We need the hand lever of a keg coupler. Measure from its hinge axis, x towards the hand, in mm.

It turns on a 5.9 pin through a boss 23.4 wide; a clip with jaws 32.3 apart keeps the pin in. At x 22 it drives a 21.4 probe up and down through two cross slots, 10.5 high, floors 14 apart: 500 N. A post 9 wide, its back at radius 42.2, stands in its path; the stop on it lies at x 41.4 to 42.6, z -10.3. Behind the post a steel bolt, 8 wide, z -5.5 to 5, slides 3.2 lengthwise. It bears down with 290 N at x 43 to 45 and up with 25 N at x 62. The trigger pivots at x 54.5 on a 6 pin with 6.8 countersunk heads (90°) and is 23 to 32 wide, reaching x 113. Its 9 mm spring presses up at x 79.5, z 12. Inside the spring the trigger has a peg, its top at z -4 when the trigger is level; the lever must stop it 4° further up.

A hand may put 200 N on it at x 108. Stay within x 135. Wet cellar; 20,000 a year.

The fork, grip and drive lugs are one investment casting in stainless 304, so there are no separate studs to fit or work loose. The holes are drilled and reamed in line.

The fork's arms are 4 mm thick with a 24 mm gap. If the probe is blocked, 200 N at the hand bends them at the lugs: 200 × 86 over a section modulus of about 176 mm³ gives some 100 MPa. Each lug has a wide arc of 6.5 mm below, where it pushes hardest, and 3.7 mm above; together they fill the slot with 0.3 mm of play.

A bridge across the fork carries the bolt in a channel, and its chin lands on the post's stop. A rib at 62 mm takes the bolt's tail. The grip ends 117 mm from the hinge. It is hollow, with walls of about 1.7 mm, and open underneath, which saves mass and makes room for the trigger. A cross of ribs inside it seats the spring.

The model, in FreeCAD:

```python
"""Lever. The origin lies on the hinge axis, z is up, and the grip runs towards -x: the brief's x 22 is x = -22 here."""

import math
import FreeCAD as App
import Part
from FreeCAD import Vector

HINGE_D = 6
FORK_IN, FORK_OUT, EYE_R, ARM_H, FORK_ROOT, GRIP_END = 12, 16, 5, 6.8, 46.5, 117
GRIP_WALL, ROOF_Z = 1.7, 5.3  # hollow of the grip
LUG_AT, LUG_R, LUG_TOP, LUG_Y = 22, 6.5, 3.7, 7.3  # drive lugs: a wide arc below presses the probe down, a small one above lifts it
PIVOT_AT, PIVOT_HEAD = 54.5, 6.8
PIVOT_D = 6  # shank of the trigger pin
GRIP = [(42, 12, 5.5), (54, 14, 8.5), (67, 16.2, 13.5), (81, 17.3, 18.5), (98, 18, 22), (120, 18.5, 23.5)]  # place, half width, top
LABEL_AT, LABEL_L, LABEL_W = 94, 30, 25
BRIDGE_AT, BRIDGE_T, BRIDGE_Z, TAIL_RIB_AT = 42.6, 2.6, -10.3, 62  # the latch bears down on a bridge in the fork and up on a rib in the grip
POST_R = 42.2
POST_W = 9
LATCH_W = 8
LATCH_TOP = 5
LATCH_BOTTOM = -5.5
LATCH_PLAY = 0.2
SQUEEZED = 4
SPRING_AT = 25
SPRING_D = 9
SPRING_Z = -16
SPRING_FITTED = 28
PEG_D, PEG_H = 6, 12  # guides of the spring
CHIN = (-math.sqrt((POST_R + 0.5) ** 2 - BRIDGE_Z**2), BRIDGE_Z)  # the bridge's lower front edge, which passes the post's back
BRIDGE_BACK = -BRIDGE_AT - BRIDGE_T


def slab(points, width):
    """A profile of (x, z) points, extruded to both sides."""
    corners = [Vector(x, -width / 2, z) for x, z in points]
    return Part.Face(Part.makePolygon(corners + corners[:1])).extrude(Vector(0, width, 0))


def block(length, width, height, x=0, z=0):
    """A box centred on x and on y = 0, standing on z."""
    return Part.makeBox(length, width, height, Vector(x - length / 2, -width / 2, z))


def round_upright(shape, radius):
    """Fillets the edges along z."""
    edges = [e for e in shape.Edges if abs(e.tangentAt(e.FirstParameter).z) > 0.999]
    return shape.makeFillet(radius, edges)


def edges_across(shape, x, z):
    """The edges along y at (x, z)."""
    return [e for e in shape.Edges if (e.CenterOfMass - Vector(x, 0, z)).Length < 1e-4]


def grip(inset):
    """A loft along X through crowned sections."""
    rim, crown, corner = -10 - inset, 1, 2.2 - inset / 2
    wires = []
    for x, half, top in GRIP:
        half, top = half - inset, top - inset
        crown_r = (half**2 + crown**2) / (2 * crown)
        crown_z = top - crown_r
        # the corner arcs touch the sides and the crown
        corner_y = half - corner
        corner_z = crown_z + math.sqrt((crown_r - corner) ** 2 - corner_y**2)
        angle = math.atan2(corner_z - crown_z, corner_y)
        mid_y, mid_z = corner_y + corner * math.cos(angle / 2), corner_z + corner * math.sin(angle / 2)
        end_y, end_z = corner_y + corner * math.cos(angle), corner_z + corner * math.sin(angle)

        left, right = Vector(-x, -half, corner_z), Vector(-x, half, corner_z)
        left_rim, right_rim = Vector(-x, -half, rim), Vector(-x, half, rim)
        left_end, right_end = Vector(-x, -end_y, end_z), Vector(-x, end_y, end_z)
        section = [
            Part.LineSegment(left, left_rim),
            Part.LineSegment(left_rim, right_rim),
            Part.LineSegment(right_rim, right),
            Part.Arc(right, Vector(-x, mid_y, mid_z), right_end),
            Part.Arc(right_end, Vector(-x, 0, top), left_end),
            Part.Arc(left_end, Vector(-x, -mid_y, mid_z), left),
        ]
        wires.append(Part.Wire([curve.toShape() for curve in section]))
    return Part.makeLoft(wires, True, False, False, 8)


def grip_end(inset):
    """All that lies ahead of the grip's end, which is curved both ways."""
    plan_r, side_r = 80 - inset, 55 - inset
    centre = plan_r - side_r
    foot, head, shoulder = Vector(0, 0, -side_r), Vector(0, 0, side_r), Vector(centre, 0, side_r)
    nose = Vector(plan_r, 0, 0)
    if inset:
        diagonal = side_r * math.sqrt(0.5)
        arc = Part.Arc(shoulder, Vector(centre + diagonal, 0, diagonal), nose)
        rest = [nose, Vector(plan_r, 0, -side_r), foot]
    else:
        arc = Part.Arc(shoulder, nose, Vector(centre, 0, -side_r))
        rest = [Vector(centre, 0, -side_r), foot]
    edges = Part.makePolygon([foot, head, shoulder]).Edges + [arc.toShape()] + Part.makePolygon(rest).Edges
    solid = Part.Face(Part.Wire(edges)).revolve(Vector(0, 0, 0), Vector(0, 0, 1), 360)
    return solid.translated(Vector(plan_r + inset - GRIP_END, 0, 0))


def grip_room():
    """The hollow of the grip and the gap of the fork."""
    seat = SPRING_Z + SPRING_FITTED
    squeezed = math.radians(SQUEEZED)
    tip = (SPRING_AT + PEG_D / 2 - 0.7) * math.sin(squeezed) + (SPRING_Z + PEG_H) * math.cos(squeezed)

    room = grip(GRIP_WALL).common(grip_end(GRIP_WALL))
    end_edges = [e for e in room.Edges if e.CenterOfMass.x < 12 - GRIP_END and e.CenterOfMass.z > 1]
    room = room.makeFillet(0.8, end_edges)
    room = room.cut(block(20, 100, 100, BRIDGE_BACK + 10, -50))
    room = room.fuse(slab([(BRIDGE_BACK, -12), (-70, -12), (-70, ROOF_Z), (BRIDGE_BACK, ROOF_Z)], 2 * FORK_IN))
    room = room.fuse(round_upright(block(2 * FORK_ROOT, 2 * FORK_IN, 24, z=-12), 6))

    # the spring's seat, a cross of ribs whose peg stops the squeezed trigger
    profile = [(0, tip), (PEG_D / 2 - 0.5, tip), (PEG_D / 2, tip + 1), (PEG_D / 2, seat), (SPRING_D, seat), (SPRING_D, 2 * seat), (0, 2 * seat)]
    points = [Vector(x, 0, z) for x, z in profile]
    peg = Part.Face(Part.makePolygon(points + points[:1])).revolve(Vector(0, 0, 0), Vector(0, 0, 1), 360)
    peg = peg.rotated(Vector(0, 0, 0), Vector(0, 0, 1), 45)  # the seam falls between the ribs
    cross = (
        block(SPRING_D + 1, GRIP_WALL, 4 * seat, z=-2 * seat)
        .fuse(block(GRIP_WALL, SPRING_D + 1, 4 * seat, z=-2 * seat))
        .removeSplitter()
        .common(peg)
    )
    room = room.cut(cross.translated(Vector(-PIVOT_AT - SPRING_AT, 0, 0)))

    tail_rib = block(BRIDGE_T, LATCH_W + 2, seat, -TAIL_RIB_AT, LATCH_TOP + LATCH_PLAY / 2)
    return room.cut(tail_rib).removeSplitter()


BRIDGE_SOLE = [(POST_W / 2, BRIDGE_Z), (FORK_IN, 0.5 - ARM_H)]


def bridge():
    """It spans the fork behind the post, guides the latch in a channel, and lands on the post's spur with its chin."""
    floor, side = LATCH_BOTTOM - 0.04, LATCH_W / 2 + LATCH_PLAY
    half = [*BRIDGE_SOLE, (FORK_IN, floor + 3), (side, floor + 3), (side, floor)]
    points = [Vector(BRIDGE_BACK, y, z) for y, z in half + [(-y, z) for y, z in half[::-1]]]
    span = Part.Face(Part.makePolygon(points + points[:1])).extrude(Vector(BRIDGE_T, 0, 0))
    return span.fuse(slab([(-BRIDGE_AT, BRIDGE_Z), CHIN, (-BRIDGE_AT, floor)], POST_W)).removeSplitter()


def lever_casting():
    lever = grip(0).common(grip_end(0))
    end = min(lever.Faces, key=lambda f: f.CenterOfMass.x)
    lever = lever.makeFillet(1.2, sorted(end.Edges, key=lambda e: e.CenterOfMass.z)[1:])

    # shallow label field
    label = round_upright(block(LABEL_L, LABEL_W, 30, -LABEL_AT), 4)
    label = label.cut(grip(0).translated(Vector(0, 0, -0.3)))
    lever = lever.cut(label)
    lever = lever.cut(block(3 * GRIP_END, 4 * FORK_OUT, 10, z=-ARM_H - 10))

    arms = slab(
        [(EYE_R, EYE_R), (-EYE_R, EYE_R), (-FORK_ROOT, ARM_H), (-72, ARM_H), (-72, -ARM_H), (-FORK_ROOT, -ARM_H), (-EYE_R, -EYE_R), (EYE_R, -EYE_R)],
        2 * FORK_OUT,
    )
    arms = arms.makeFillet(2.5, edges_across(arms, EYE_R, EYE_R))
    arms = arms.makeFillet(EYE_R, edges_across(arms, EYE_R, -EYE_R))
    arms = arms.makeFillet(0.5, [e for e in arms.Edges if abs(abs(e.CenterOfMass.y) - FORK_OUT) < 1e-4])

    outline = [
        Part.Arc(Vector(-LUG_R, 0, 0), Vector(0, 0, -LUG_R), Vector(LUG_R, 0, 0)),
        Part.LineSegment(Vector(LUG_R, 0, 0), Vector(LUG_TOP, 0, 0)),
        Part.Arc(Vector(LUG_TOP, 0, 0), Vector(0, 0, LUG_TOP), Vector(-LUG_TOP, 0, 0)),
        Part.LineSegment(Vector(-LUG_TOP, 0, 0), Vector(-LUG_R, 0, 0)),
    ]
    lug = Part.Face(Part.Wire([curve.toShape() for curve in outline])).extrude(Vector(0, FORK_IN + 0.5 - LUG_Y, 0))

    lever = lever.fuse(arms).removeSplitter().cut(grip_room()).fuse(bridge())
    for y in (-FORK_IN - 0.5, LUG_Y):
        lever = lever.fuse(lug.translated(Vector(-LUG_AT, y, 0)))
    return lever


lever = lever_casting()
for x, diameter in ((0, HINGE_D), (-PIVOT_AT, PIVOT_D)):
    lever = lever.cut(Part.makeCylinder(diameter / 2, 2 * FORK_OUT, Vector(x, -FORK_OUT, 0), Vector(0, 1, 0)))
for side in (-1, 1):
    sink = Part.makeCone(PIVOT_HEAD / 2, 0, PIVOT_HEAD / 2, Vector(-PIVOT_AT, side * FORK_OUT, 0), Vector(0, -side, 0))
    lever = lever.cut(sink)

result = lever.removeSplitter()
Part.show(result)
```
